- A small red sign directly above a machine's emergency stop, as the ground for its legend.
- It lies on the hood's front, a flat polypropylene sheet 10 mm thick.
- Datum: a point on the hood's centreline, 36.5 mm above the centre of the emergency stop.
- Two pilot holes of 2.2 mm are in the hood, 14.5 mm left and right of the datum. They take 2.9 × 9.5 mm tapping screws with 5.5 mm heads, which must not come out behind the sheet.
- Room: the emergency stop's steel plate ends 6.75 mm below the datum. Another sign starts 30 mm to the right, and one ends 52 mm to the left.
- No load. It is wiped often, and its colour must last.
- One per machine, 120 a year.

Red acrylic sheet, coloured right through, cannot lose its colour to wiping as a painted plate could. A laser cuts outline and holes in one pass, which suits 120 a year.

Acrylic does not weld to the polypropylene hood, so the plate is screwed on. Its two holes are 3.2 mm, wider than the 2.9 mm screws, so that the threads bite only in the hood and do not wedge the brittle acrylic apart.

The plate measures 37 × 13 mm. The height leaves 0.25 mm to the steel plate below, so the two read as one group. The length keeps the screw heads 1.25 mm inside the ends, with 23.5 mm free between them for the legend.

At 3 mm thick, it leaves 6.5 mm of each screw in the 10 mm sheet: a good hold, with no point showing inside.

The model, in OpenSCAD:

```openscad
// Legend plate.

$fn = 96;

CLOSE_HOLE = 3.2;
LEGEND_SCREWS = [[-14.5, 0], [14.5, 0]];
SIGN_T = 3;
LEGEND_SIZE = [37, 13];
CORNER_R = 0.5;
eps = 0.01;

module rounded(size, radius) {
    offset(r = radius)
        square([size[0] - 2 * radius, size[1] - 2 * radius], center = true);
}

module drill(points, d, depth) {
    for (p = points)
        translate([p[0], p[1], -eps])
            cylinder(d = d, h = depth + 2 * eps);
}

difference() {
    linear_extrude(height = SIGN_T)
        rounded(LEGEND_SIZE, CORNER_R);
    drill(LEGEND_SCREWS, CLOSE_HOLE, SIGN_T);
}
```
